Trays slide out of a trolley's shelves, and must not do so while it is wheeled about. Each shelf has a near and a far rail, and each rail needs a catch at its front end. This one is for the near rail; at the far rail the notch is centred 57 in, not 37, and the catch there is a part of its own.

Datum: the axis of the 30 × 30 rail, which has an M8 thread in its end face. The tray's front rim hangs 5 mm behind that face, with its lower edge 24 above the axis. To release the tray, the rim is raised by 9. When a tray is slid in, a notch in its rear rim passes the catch: 24 wide, centred 37 toward the trolley's middle, and open from 24 to 35 above the axis. The tray has 2 mm of side play.

A lift passes 35 mm in front of the rail's end, and 25 must stay free for fingers, screw heads included. Allow 100 N from a loaded tray. 240 a year.

Finger room decides the form: only 35 − 25 = 10 mm is free in front of the rail. A flat 5 mm plate under a button-head M8, 4.4 high, takes 9.4.

The plate covers the rail's end, runs sideways and rises as a tooth 12 wide, centred at 37. Its top is 28 above the axis. That catches 4 mm of the rim, and a rim raised by 9 clears it by 5. In the 24 mm notch the tooth has 6 on each side, so 4 is left after the tray's play, with 7 above it.

The rim pushes the tooth outward, 37 to the side of the screw. With 100 N there, 3.7 N m on (30 − 9) × 5² / 6 = 87 mm³ across the screw's hole gives about 42 MPa, little for S235.

The outline is laser-cut with 2 mm corner radii and needs no fold. Tumbling takes the edge off where hands reach in; then it is zinc plated.

The model, in CadQuery:

```python
"""Near lip."""

import cadquery as cq

NEAR, FAR = -1, 1
CLEAR = {3: 3.4, 4: 4.5, 5: 5.5, 6: 6.6, 8: 9, 10: 11}
CELL = 30
LIP_Y = {NEAR: 583, FAR: 563}
LIP = (12, 5, 5)
WEAR = (25, 8)
TROLLEY_Y = 665
SHELF_Y = TROLLEY_Y - 1.5 * CELL


def tray_lip(s):
    """Drawn flat, from the rail's axis and end face: x runs toward the trolley's middle, y up and z to the front.
    Its tooth stands before the tray's front rim, until the lift's hook or a hand lifts that over it."""
    (width, above, t), h = LIP, CELL / 2
    near, far, top = SHELF_Y - LIP_Y[s] - width / 2, SHELF_Y - LIP_Y[s] + width / 2, h + WEAR[1] + above
    return (
        cq.Workplane("XY")
        .polyline([(-h, -h), (near, -h), (far, 0), (far, top), (near, top), (near, h), (-h, h)])
        .close()
        .extrude(t)
        .edges("|Z")
        .fillet(2)
        .faces(">Z")
        .workplane(origin=(0, 0, t))
        .hole(CLEAR[8])
    )


result = tray_lip(NEAR)
```
